A hand exoskeleton carries its thumb drive on a wing that a therapist swings and clamps beside the hand plate. Datum: the hinge axis at the plate's rear edge, with the wing level; mm outboard, forward, up.

- Plate leaves, 8 mm round, lie at 8.5–11, 14–17 and 24–30 forward. An M3 screw on the axis threads into the last. Three 0.5 mm washers, 6 mm across, are available; one goes under the screw's head. Swing: 44.5°, with a stop when raised. With the plate level, its upright edge is 2.2 outboard of the axis, from 1.3 to 5.3 up. Lowered, the wing slopes down 54° and rests on heels of the plate's leaves.
- The drive's foot, 32.5 × 22.4, stands 4 up. Its rear edge is centred at 23.6 outboard, 11.7 forward, and its centreline turns 18° outboard.
- Its M2 screws lie 2.8 along that line, at ±2.6 and ±7.8; another enters from below at 29.8.
- Two 1 mm cable tubes come up through the wing 4 behind the foot, at ±7.2; beneath, they come from 18.5 along the line, 13.5 and 15.5 inboard of it. The sensors' lead and its plug go down through the wing on the line, in a duct 8 × 3.6 centred at 10.5.
- The thumb turns on a 6.95 pin with a 6.65 knurled shank, 42 along the line and 19 below the foot. Its hub starts 16.3 outboard of the line; its 10 mm arm, raised 43°, must stop 65° lower.
- Hinge load 0.8 N·m; 30 a year.

Plate, hinge leaves, pivot post and stops point in different directions, so I print them as one PA12 piece; 30 a year would not pay for a mould.

The wing is 4 mm thick. Its three leaves alternate with the plate's. The slots between them are 0.5 mm wider than the plate's leaves, with flared mouths so that the two prints slide together. Two washers fill two of the gaps, and the third lies under the screw's head. One screw then squeezes the leaves as a stack, and five faces share the 0.8 N·m. A shoulder butts on the plate's edge when the wing is raised.

The drive stands on a 24.7 mm wide tongue, which joins the wing through a 10 mm radius. From its outer edge a post, 6 mm thick, reaches down to the thumb's pivot and ends 0.1 mm short of the hub. Its hole is 6.55 mm, to grip the knurled shank. A 7 mm peg on the post's outer face stops the arm at 65°.

CAD program (OpenSCAD, mm):

```openscad
/* Thumb wing. Down, it sets the thumb against the index finger; raised, it holds the thumb beside the fist. One screw clamps its leaves to the plate's.
Drawn in place on the level hand plate, lowered by 54 degrees: origin at the middle of the plate's rear edge, on top; X inboard, Y forward, Z up. The hinge axis lies at FOLD_AT. */

$fn = 96;
eps = 0.01;

SHANK = 6.65;  // of the thumb's shoulder pin: knurled, it still passes the link's eye
SHANK_HOLE = SHANK - 0.1;  // in nylon
PLAY = 0.1;  // a side: between the faces of a pivot
PRINT_PLAY = 0.2;  // and where they are printed
CLEAR_2 = 2.4;  // clearance holes
CLEAR_3 = 3.4;
HEAD_2 = 3.8;  // cap and pan heads
INSERT_HOLE = 3.0;
THUMB_BASE_RANGE = 65;
PLATE_W = 102;
PLATE_T = 4;
PLATE_FRONT_L = 81;
WING_TILT = 54;
WING_YAW = 18;
WING_SHIFT = 1.8;
FOLD_AT = [-48.8, 0, -5.3];  // the wing's hinge, under the plate's left edge
FOLD_R = 4;
FOLD_GAP = 0.3;
FOLD_RANGE = 44.5;
FOLD_FROM = 5.5;
FOLD_LEAVES = [3, 2.5, 2.5, 3, 6.5, 6];
FOLD_SHOULDER = 9;
FOLD_WASHER = [6, 3.2, 0.5];
FOLD_PLAY = FOLD_WASHER[2];  // each slot is wider than its leaf by a washer
FOLD_LEAD_IN = [1.2, 0.5];  // the flare of the wing's slots: length, width
WING_W = 32;
WING_L = 29;
WING_TONGUE_W = 17;  // under the thumb's frames: twice the tongue's reach inboard of their middle
WING_ROOT_R = 10;  // the radius at its root
THUMB_ON_WING = [-20.5, -28.5];
WING_SLOT_X = 43.5;  // where the tubes come up behind the thumb's blocks
WING_SLOT_L = 3;
WING_SLOT_W = 1.8;
FOOT_SCREW_X = 50.3;
FOOT_SCREW_Z = [-7.8, -2.6, 2.6, 7.8];
TOE_SCREW_X = 77.3;
TOE_SEAT = 2;
FOOT_INSERT_DEPTH = 5;
DUCT_X = 58;
DUCT_D = 3.6;
DUCT_L = 8;
CAM_PLATE_T = 1.5;
FRAME_GAP = 5;
MIDDLE_GAP = 6.4;
FRAME_W = FRAME_GAP + 2 * CAM_PLATE_T;
FRAME_Z = (MIDDLE_GAP + FRAME_W) / 2;  // middle of each frame
THUMB_UNDER = [66, -4.8, 14.5];
THUMB_BASE = [89.5, -19];
THUMB_POST_X = 73;
THUMB_POST_R = 6;
THUMB_POST_T = 6;
THUMB_BRIDGE = [12.5, 11.5];
THUMB_ARM_W = 10;  // bent right down, the thumb cuff's arm lies on a peg of the post, so far from its pivot
THUMB_STOP_AT = 8;
THUMB_STOP_D = 7;
THUMB_STOP_L = 4;
THUMB_R = 10;
BRANCH = 1;

function polar(length, angle) = length * [cos(angle), sin(angle)];
function heading(a, b) = atan2(b.y - a.y, b.x - a.x);
function sum_first(v, n) = n == 0 ? 0 : v[n - 1] + sum_first(v, n - 1);

// from, width; as clamped, with all the play ahead of the plate's leaves
LEAVES = [for (k = [0 : 5]) [FOLD_FROM + sum_first(FOLD_LEAVES, k) + floor(k / 2) * FOLD_PLAY, FOLD_LEAVES[k]]];
HINGE_L = LEAVES[5][0];
FOLD_TO = LEAVES[5][0] + LEAVES[5][1];
THUMB_POST_IN = THUMB_R + 2 * PLAY;

right = THUMB_ON_WING.x + WING_TONGUE_W / 2;
post = THUMB_ON_WING.x - THUMB_POST_IN - THUMB_POST_T;
reach = PLATE_FRONT_L + THUMB_ON_WING.y;
edge = -PLATE_W / 2 - FOLD_AT.x;
peg_turn = heading([0, 0], THUMB_BRIDGE) - THUMB_BASE_RANGE;
peg = THUMB_BASE + polar(THUMB_STOP_AT, peg_turn) + polar((THUMB_ARM_W + THUMB_STOP_D) / 2, peg_turn - 90);

// A round-ended bar from a to b.
module bar(a, b, width) {
    hull() {
        translate(a) circle(d = width);
        translate(b) circle(d = width);
    }
}

// A lug from the base corners left and right to a circle.
module tapered(left, right, centre, radius) {
    hull() {
        polygon([left, right, centre]);
        translate(centre) circle(radius);
    }
}

// A round hole (or boss) along the hinge axis.
module bore(start, d, depth) {
    translate([0, start, 0]) rotate([-90, 0, 0]) cylinder(d = d, h = depth);
}

// The wing's top, in the frame of the hinge.
module on_wing() {
    translate([WING_SHIFT, 0, PLATE_T]) rotate(WING_YAW) children();
}

// The thumb's place on the wing.
module on_thumb() {
    on_wing() translate([THUMB_ON_WING.x, THUMB_ON_WING.y, 0]) children();
}

module plan() {
    polygon(concat(
        [[-WING_W, 0], [WING_W, 0], [WING_W, WING_L]],
        [for (a = [270 : -3.75 : 180]) [right + WING_ROOT_R, WING_L + WING_ROOT_R] + polar(WING_ROOT_R, a)],
        [[right, reach], [post, reach], [post, reach - 3 * THUMB_POST_R], [-WING_W, WING_L]]
    ));
}

module plate() {
    difference() {
        on_wing() translate([0, 0, -PLATE_T]) linear_extrude(PLATE_T) plan();
        translate([0, -WING_W, -eps]) cube([2 * WING_W, 3 * WING_W, PLATE_T + 2 * eps]);
    }
}

// raised, this shoulder butts on the plate's edge
module shoulder() {
    translate([0, HINGE_L, 0]) rotate([90, WING_TILT - FOLD_RANGE, 0]) linear_extrude(HINGE_L)
        polygon([[edge, FOLD_R / 2], [edge, -FOLD_AT.z], [edge - FOLD_SHOULDER, FOLD_R / 2]]);
}

module hinge_cuts() {
    // only a hood is left over the screw's head
    translate([-1.5 * FOLD_R, -eps, -2 * FOLD_R]) cube([3 * FOLD_R, FOLD_FROM + eps, 2 * FOLD_R]);
    bore(-FOLD_FROM, FOLD_WASHER[0] + PRINT_PLAY, 2 * FOLD_FROM);
    for (k = [1, 3, 5]) {
        start = LEAVES[k][0];
        width = LEAVES[k][1] + FOLD_PLAY;
        end = start + width;
        length = FOLD_LEAD_IN[0];
        flare = FOLD_LEAD_IN[1];
        bore(start, 2 * (FOLD_R + FOLD_GAP), width);
        translate([0, 0, -FOLD_R - eps]) linear_extrude(2 * (FOLD_R + eps))
            polygon([[FOLD_R - length, start], [FOLD_R + eps, start - flare], [FOLD_R + eps, end + flare], [FOLD_R - length, end]]);
    }
    bore(-eps, CLEAR_3, FOLD_TO + eps);
}

// post of the thumb's pivot, which bears the lever's push
module thumb_post() {
    translate([-THUMB_POST_IN - THUMB_POST_T, 0, 0]) rotate([90, 0, 90]) {
        linear_extrude(THUMB_POST_T) difference() {
            tapered([PLATE_FRONT_L, -1], [2 * THUMB_POST_X - PLATE_FRONT_L, -1], THUMB_BASE, THUMB_POST_R);
            translate(THUMB_BASE) circle(d = SHANK_HOLE);
        }
        // the thumb's stop
        linear_extrude(THUMB_STOP_L) difference() {
            bar(THUMB_BASE, peg, THUMB_STOP_D);
            translate(THUMB_BASE) circle(THUMB_POST_R - 1);
        }
        translate([peg.x, peg.y, -THUMB_STOP_L]) cylinder(d = THUMB_STOP_D, h = 2 * THUMB_STOP_L);
    }
}

// A digit's insert holes, duct and toe screw's hole.
module module_seat(thickness) {
    for (z = FOOT_SCREW_Z)
        translate([z, FOOT_SCREW_X, -FOOT_INSERT_DEPTH]) cylinder(d = INSERT_HOLE, h = FOOT_INSERT_DEPTH + eps);
    duct = (DUCT_L - DUCT_D) / 2;
    translate([0, 0, -thickness - eps]) linear_extrude(thickness + 2 * eps)
        bar([0, DUCT_X - duct], [0, DUCT_X + duct], DUCT_D);
    translate([0, TOE_SCREW_X, -thickness - eps]) {
        cylinder(d = CLEAR_2, h = thickness + 2 * eps);
        cylinder(d = HEAD_2 + 0.6, h = thickness - TOE_SEAT + eps);
    }
}

module tube_slots() {
    translate([0, 0, -PLATE_T - eps]) linear_extrude(PLATE_T + 2 * eps)
        for (side = [-1, 1]) {
            up = [side * FRAME_Z, WING_SLOT_X];
            bar(up, up + polar(WING_SLOT_L, heading(up, [THUMB_UNDER.z + side * BRANCH, THUMB_UNDER.x])), WING_SLOT_W);
        }
}

translate(FOLD_AT) rotate([0, -WING_TILT, 0])
    difference() {
        union() {
            plate();
            bore(0, 2 * FOLD_R, HINGE_L);
            shoulder();
            on_thumb() thumb_post();
        }
        hinge_cuts();
        on_thumb() {
            module_seat(PLATE_T);
            tube_slots();
        }
    }
```
